- Forty a year are needed, eight for each sliding carriage on an outdoor vehicle.
- Job: take up the spread of welded steelwork, so that a plastic slide pad runs with 0.5 mm of play on its beam.
- It lies between the pad's back, 48 × 120, and a flat steel seat.
- Datum: the pad's middle. Two M8 screws pass at 17 either side along its length.
- Grease passes from the seat to the pad at the middle, through a 6 mm way in the pad.
- The gap to fill is 2 nominally and 1 to 3 in practice.
- Up to 25 kN presses on the pad.
- Rain, dust and grease.

The shim has to keep its thickness in the wet for years, so it is stainless 304; rust under a pad would eat up the 0.5 mm of play. It is laser-cut from sheet, and the same outline in thicknesses from 1 to 3 mm covers the whole gap. The nominal one is 2.

It has the pad's full outline, 48 × 120, so the plastic is backed everywhere. The pressure is then 25,000 / 5,570 = 4.5 MPa, which is nothing for the steel and even for the pad.

Three equal 9 mm holes stand in a row at −17, 0 and 17. The outer two clear the M8 screws; the middle one lets the grease through and is wider than the pad's 6 mm way, so a small shift does not choke it. The piece is symmetrical and cannot be fitted wrongly.

The model, in build123d:

```python
"""Pad shim."""

from functools import cache, wraps
from build123d import *

PAD = (48, 120, 12)
SHIM = 2
PAD_SCREW = 17
CUT, BASE = Mode.SUBTRACT, (Align.CENTER, Align.CENTER, Align.MIN)


def piece(make):
    """Builds a piece once, and labels it with its name."""
    @cache
    @wraps(make)
    def labelled():
        part = make()
        part.label = make.__name__.removeprefix("make_").replace("_", " ").capitalize()
        return part
    return labelled


def drill(d, at, on=Plane.XY, depth=None):
    """Holes at these points of a plane: through all, or depth deep behind it."""
    with Locations(on), Locations(*at):
        if depth:
            Cylinder(d / 2, depth, align=(Align.CENTER, Align.CENTER, Align.MAX), mode=CUT)
        else:
            Hole(d / 2)


@piece
def make_pad_shim():
    with BuildPart() as part:
        Box(PAD[0], PAD[1], SHIM, align=BASE)
        drill(9, [(0, k * PAD_SCREW) for k in (-1, 0, 1)])
    return part.part


result = make_pad_shim()
```
